- Purpose: cover the joint where a robot's mast cover meets the plinth on its body, and shield the foam seal there.
- Datum: the mast's axis, on the plinth's top face, which falls 5 degrees toward the front.
- Mast cover: upright, 186 mm long and 180 mm wide outside, corner radius 28 mm. Its foot is cut parallel to the plinth, 2 mm above it.
- Foam tape on the plinth: from 2 mm inside to 4 mm outside the cover's face, 3 mm thick free and 2 mm when pressed.
- Side panels go on afterwards to left and right, 25 mm outside the cover. They can be notched to lap this part with 0.8 mm of clearance.
- It slides on from the cover's foot.
- Rain and sun, -20 to +40 C; no load but the tape's push.
- 100 a year, seen from close by.

This is a closed ring with upright walls and a sloping foot and top. Printing makes it in one piece without a tool, so it is sintered in PA12, then filled and painted.

The ring follows the mast cover with 0.5 mm of play and is 3.5 mm thick, so its outside matches the outer edge of the foam tape. It sits on the tape and leaves only a strip 0.5 mm wide exposed from above, at the bottom of the gap round the cover. Sintering can leave the 187 mm bore 0.3%, or 0.56 mm, short. With 0.2 mm of play, 0.4 mm across, such a ring would be too tight to slide on; 0.5 mm, 1 mm across, still leaves it 0.44 mm. So the bore needs no sanding to fit, but is kept free of paint. The ring is centred on its cover by eye before the side panels go on, so that the joint is even.

The height is 16 mm, square to the plinth, and both edges run parallel to the slope. A 3 mm chamfer on the top outer edge sheds water and leaves a land 0.5 mm wide next to the cover.

It has no screw holes. The tape can push it up by 0.8 mm before the side panels, notched over it, stop it. The tape, 3 mm thick when free, still touches it then.

The model, in CadQuery:

```python
"""Mast collar. The origin is on the mast's axis at ground level, 721.9 below the plinth's top face; x points forward."""

from math import cos, radians, sin, tan
import cadquery as cq

SEAM_GAP = 2
BELT_Z, RAKE = 544, 5
ROOF_H = 78
PLINTH_H = 160
MAST_X = -198
COVER_L = 186
COVER_W = 180
COVER_R = 28


def roof_z(x, h=ROOF_H):
    """Height of the roof, or of a plane parallel to it, at x."""
    return BELT_Z + h / cos(radians(RAKE)) - x * tan(radians(RAKE))


def mast_plan(z, grow=0):
    outline = cq.Sketch().rect(COVER_L + 2 * grow, COVER_W + 2 * grow).vertices().fillet(COVER_R + grow)
    return cq.Workplane("XY", origin=(0, 0, z)).placeSketch(outline)


# where the mast's covers end, a seam above the plinth
COVER_LOW = 700
PLINTH_TOP = cq.Plane(
    origin=(0, 0, roof_z(MAST_X, PLINTH_H) + SEAM_GAP),
    xDir=(cos(radians(RAKE)), 0, -sin(radians(RAKE))),
    normal=(sin(radians(RAKE)), 0, cos(radians(RAKE))),
)

above = cq.Workplane(PLINTH_TOP).workplane(offset=16).rect(400, 400).extrude(100)
below = cq.Workplane(PLINTH_TOP).rect(400, 400).extrude(-100)

foot = mast_plan(COVER_LOW, 4).extrude(60).cut(above).faces(">Z").edges().chamfer(3)

collar = (
    foot
    .cut(mast_plan(COVER_LOW, 0.5).extrude(100))  # sintering can leave the bore 0.56 short across
    .cut(below)
)

result = collar
```
